Rain can get through the button slots of a drone's battery. Please design the inner cover that keeps it off the lithium cells.

The case is nylon. Inside it measures 78.8 x 198.8 mm with corners of radius 1. Heights count from the case's underside: the cover rests on a foam pad whose top is at 80.6. Windows in the side walls, with their sills at 81.6, must be able to drain everything that lands on it. Screw heads hang down to 82.6. The joint to the case must stay tight from -20 to 45 °C, year after year, and the cover must not feed a fire. It also helps to hold down the cell carrier, a 2 mm wall across the case near its front end, which is glued to the case and has its top at 80.6 too. It carries no other load and is not opened in service. 100 packs a year.

The risk is not strength but a joint that tears as case and cover grow differently. So the cover is ABS, which expands nearly as much as the nylon. Over a half-length of 99 mm and 40 K the two differ by about 0.04 mm; aluminium would differ by 0.3 mm. A grade rated V0 at 1 mm does not keep burning, which matters right above the cells.

It is a flat sheet of 77.8 x 197.8 x 1 with 1 mm corners, routed from stock. There are no holes to seal. All round it stays 0.5 short of the case wall, which gives an elastic sealant enough width to stretch.

At 1 mm its top lies level with the window sills, so water runs out instead of standing, and the screw heads above keep 1 mm of air.

The model, in CadQuery:

```python
"""Case cover. Bonded in all round with elastic sealant: rain that comes through the buttons' slots stays above it. Its ABS grows with heat nearly as the nylon case does. Here z = 0 is the cover's underside, 80.6 above the case's."""

import cadquery as cq

CELL_T = 11.3
CELLS = 6
SPACER_T = 1
LINER_T = 3
CASE_L = 202
CASE_WALL = 1.6
CASE_COVER_T = 1
SEALANT_GAP = 0.5  # all round the case cover, for its elastic sealant
STACK_W = CELLS * CELL_T + (CELLS - 1) * SPACER_T
CASE_W = STACK_W + 2 * (LINER_T + CASE_WALL)

result = (
    cq.Workplane("XY")
    .rect(CASE_W - 2 * (CASE_WALL + SEALANT_GAP), CASE_L - 2 * (CASE_WALL + SEALANT_GAP))
    .extrude(CASE_COVER_T)
    .edges("|Z")
    .fillet(1)
)
```
